The drying unit of a floor-cleaning robot hangs on a swinging steel arm, a channel whose outer faces are 137 mm apart and whose walls are 4 mm thick. Two cross pins of one design pass through it, in holes reamed to 10 mm. Lengths count from the arm's middle.

- One pin carries an actuator's eye, 20 mm wide, at the middle. The eye has a slot 10 mm wide, in which the pin slides each time the unit is lowered.
- The other guides two coil springs of 14.4 mm bore and a stop finger with a 14.5 mm hole.
- Load: 750 N from the actuator, across the pin.
- The pins go in from the side and must come out again for service.
- Splashed with dirty water and detergent.
- 800 a year.

Bending settles the material. The 750 N act midway between walls 133 mm apart: 375 N × 66.5 mm = 25 N m. A 9.95 mm pin has a section modulus of 97 mm³, so it sees about 258 MPa. Plain 304 yields near 210 and would stay bent. Hardened 420 has several times that strength, resists the wet, though less well than 304, and gives the sliding eye a hard face.

The pin is turned from bar, grooved, hardened and then ground to 9.95 mm, which leaves 0.05 mm in the reamed holes.

It is held by a clip at each end, so it comes out with pliers. The grooves are 8 mm across and 1.05 mm wide for DIN 6799 clips, and start 69 mm from the middle, 0.5 mm outside the arm's faces. They lie beyond the walls, where there is no bending. The whole pin is 145.6 mm long, with small chamfers that lead it in.

The model, in build123d:

```python
"""Arm shaft."""

from build123d import *

LINK_HALF = 68.5
SHAFT_D = 10
SHAFT_PLAY = 0.05
END_PLAY = 0.5
GROOVE_D = 8
GROOVE_W = 1.05


def outline(plane, points, r=0, grow=0):
    """A sketch on the plane through points in space, seen along its normal, or through points of the plane."""
    corners = [tuple(p) if len(tuple(p)) == 2 else tuple(plane.to_local_coords(Vector(p)))[:2] for p in points]
    with BuildSketch(plane) as sketch:
        Polygon(*corners, align=None)
        if grow:
            offset(amount=grow, kind=Kind.INTERSECTION)
        if r:
            fillet(sketch.vertices(), r)
    return sketch.sketch


def shaft_profile(grip):
    """A pivot shaft for lugs whose outer faces lie that far from its middle."""
    r, a = (SHAFT_D - SHAFT_PLAY) / 2, grip + END_PLAY
    end = [(r, a), (GROOVE_D / 2, a), (GROOVE_D / 2, a + GROOVE_W), (r, a + GROOVE_W), (r, a + 3.3), (r - 0.5, a + 3.8), (0, a + 3.8)]
    return [*((u, -v) for u, v in reversed(end)), *end]


ARM_GRIP = LINK_HALF
profile = shaft_profile(ARM_GRIP)

with BuildPart() as body:
    revolve(outline(Plane.XZ, profile), Axis.Z)

result = body.part
```
